- Stands across a sweeper's litter bin near its top. One deflects the incoming air down before it reaches the filter; both brace the bin's side walls and carry the lifting grip.
- Datum: bin centre, and the rim, heights measured downward.
- Places: 150 mm each side of the centre. The air inlet is 205 mm out on one side, and the filter begins at 135 mm.
- Side walls: 2 mm aluminium, 240 mm apart inside, with rims turned inward whose undersides are 2 mm down. At each place they have an upright slot of 12.2 × 2.2 mm, its middle 44 mm down.
- Filter screws pass just above the rim when the bin is drawn out.
- Grip: a tube 22 mm across, its axis 34 mm down, running through both parts.
- Loads: about 130 N of squeeze from the walls under suction, and 170 N upward pull at the grip with a full bin.
- Abrasive dust. 400 a year.

One sheet does three jobs here. It is 240 × 80 mm, cut from the same 2 mm 5052 aluminium as the walls, so it welds to them without trouble.

Its top edge is 4 mm below the rim, clear of the turned-in flanges and of the filter's screws. From there it hangs 80 mm down between inlet and filter. Most of the air has to dive under it and drops the heavier litter on the way; a little slips over the top.

The 22.2 mm hole for the grip lies 10 mm above the sheet's middle and leaves 19 mm of metal over it. Carried between the walls, 170 N gives 170 × 240 / 4 = 10 N m, only about 6 MPa beside the hole.

At each end a tab, 12 mm high and 2 mm long, enters a slot in the side wall and locates the sheet for welding. It is laser cut, and at 244 mm it fits the tumbler, which takes off the burr.

The model, in FreeCAD:

```python
"""Bin baffle. Turns the air down before it reaches the filter, and props the sides against the suction.
The origin is the sheet's middle, 44 mm below the rim; x runs from wall to wall and y up. BIN_Z and GRIP_Z are heights above the floor."""

import FreeCAD as App
import Part
from FreeCAD import Vector

TAB, TAB_PLAY = 12, 0.2  # height of the tabs, and play of the grip in its hole
BIN_W = 248
BIN_Z = (445, 749)
BIN_T = 2
SEAM_INSET = 2
BIN_SIDE_Y = BIN_W / 2 - SEAM_INSET
BAFFLE_H = 80
GRIP_D = 22
GRIP_Z = 715
BAFFLE_Z = BIN_Z[1] - 2 * BIN_T - BAFFLE_H / 2


def centred_box(x, y, z):
    return Part.makeBox(x, y, z, Vector(-x / 2, -y / 2, -z / 2))


sheet = centred_box(2 * (BIN_SIDE_Y - BIN_T), BAFFLE_H, BIN_T)
sheet = sheet.makeFillet(2, [e for e in sheet.Edges if e.BoundBox.ZLength > BIN_T / 2])
tabs = centred_box(2 * BIN_SIDE_Y, TAB, BIN_T)
hole = Part.makeCylinder((GRIP_D + TAB_PLAY) / 2, 2 * BIN_T, Vector(0, GRIP_Z - BAFFLE_Z, -BIN_T))

baffle = sheet.fuse(tabs).cut(hole).removeSplitter()

result = baffle
Part.show(result)
```
